- Holds a drone's propeller down on its motor, and finishes the hub in the airflow.
- Datum: z = 0 is the top of a serrated washer, 9 mm across, on which the nut sits.
- The motor's stud is M5 × 0.8 and stands 5.2 mm above the washer.
- Thrust pulls up with 10 N. Flats on the stud carry the propeller's torque, so the nut only clamps.
- Half the motors turn each way, all with the same right-hand thread.
- It spins at up to 10,500 rpm and should add no imbalance to speak of.
- Pilots change propellers in the field with a pocket tool no bigger than a 2 mm pin.
- Make 2,400 a year.

A round body turned from 6061 bar is balanced by its shape, where a wing or lever would not be. It is 8.6 mm across, just inside the washer, and 11.5 mm tall, narrowing to a rounded point.

The pin needs a cross hole, so a 2.1 mm hole runs right through at 9.4 mm height, on the axis. A 2 mm hole would give a 2 mm pin no play, and the pin must slip in by hand in the field. A 2.5 mm spot face gives the drill a flat start on the curved side.

The thread is 6.4 mm deep for a stud that stands 5.2 mm, so the nut always seats on the washer before the stud bottoms. The tapping hole is finished with a flat-ended 4.2 mm cutter that stops at 7.6 mm, which leaves 0.75 mm of metal under the 2.1 mm cross hole and 0.55 mm under its spot face. An ordinary drill's point would run on another 1.3 mm and break into the cross hole. At 10 N the thread is hardly loaded. Because the thread tightens against rotation on only half the motors, the washer's serrations do the locking on all of them.

CAD program (FreeCAD, mm):

```python
"""Propeller nut. A pointed nut, tightened by a pin through its cross hole."""

import math
import FreeCAD as App
import Part
from FreeCAD import Vector

PROP_THREAD = 5
NUT_D, NUT_H, NUT_LAND, NUT_WAIST, NUT_TIP_R = 8.6, 11.5, 2.5, (3.5, 6.8), 2.2
NUT_TIP = (NUT_TIP_R * math.sqrt(3) / 2, NUT_H - NUT_TIP_R / 2)  # the round point spans 60 degrees a side
NUT_TAPPED, NUT_DRILLED, TOMMY_D, TOMMY_Z = 6.4, 7.6, 2.1, 9.4  # the cross hole takes a 2 mm pin with 0.1 mm of play
TOMMY_SPOT_D, TOMMY_SPOT_Y = 2.5, 1.6  # the spot face that the cross hole's drill starts on

land = Vector(NUT_D / 2, 0, NUT_LAND)
waist = Vector(NUT_WAIST[0], 0, NUT_WAIST[1])
tip = Vector(NUT_TIP[0], 0, NUT_TIP[1])
top = Vector(0, 0, NUT_H)
tip_middle = Vector(NUT_TIP_R / 2, 0, NUT_H - NUT_TIP_R + NUT_TIP_R * math.sqrt(3) / 2)

side = Part.Arc(land, waist, tip).toShape()
point = Part.Arc(tip, tip_middle, top).toShape()
lines = Part.makePolygon([
    top,
    Vector(0, 0, NUT_DRILLED),
    Vector(2.1, 0, NUT_DRILLED),
    Vector(2.1, 0, NUT_TAPPED),
    Vector(PROP_THREAD / 2, 0, NUT_TAPPED),
    Vector(PROP_THREAD / 2, 0, 0),
    Vector(NUT_D / 2, 0, 0),
    land,
])
profile = Part.Face(Part.Wire([side, point] + lines.Edges))
nut = profile.revolve(Vector(0, 0, 0), Vector(0, 0, 1), 360)

tommy = Part.makeCylinder(TOMMY_D / 2, NUT_D, Vector(0, -NUT_D / 2, TOMMY_Z), Vector(0, 1, 0))
spot = Part.makeCylinder(TOMMY_SPOT_D / 2, NUT_D, Vector(0, TOMMY_SPOT_Y, TOMMY_Z), Vector(0, 1, 0))

result = nut.cut(tommy).cut(spot)
Part.show(result)
```
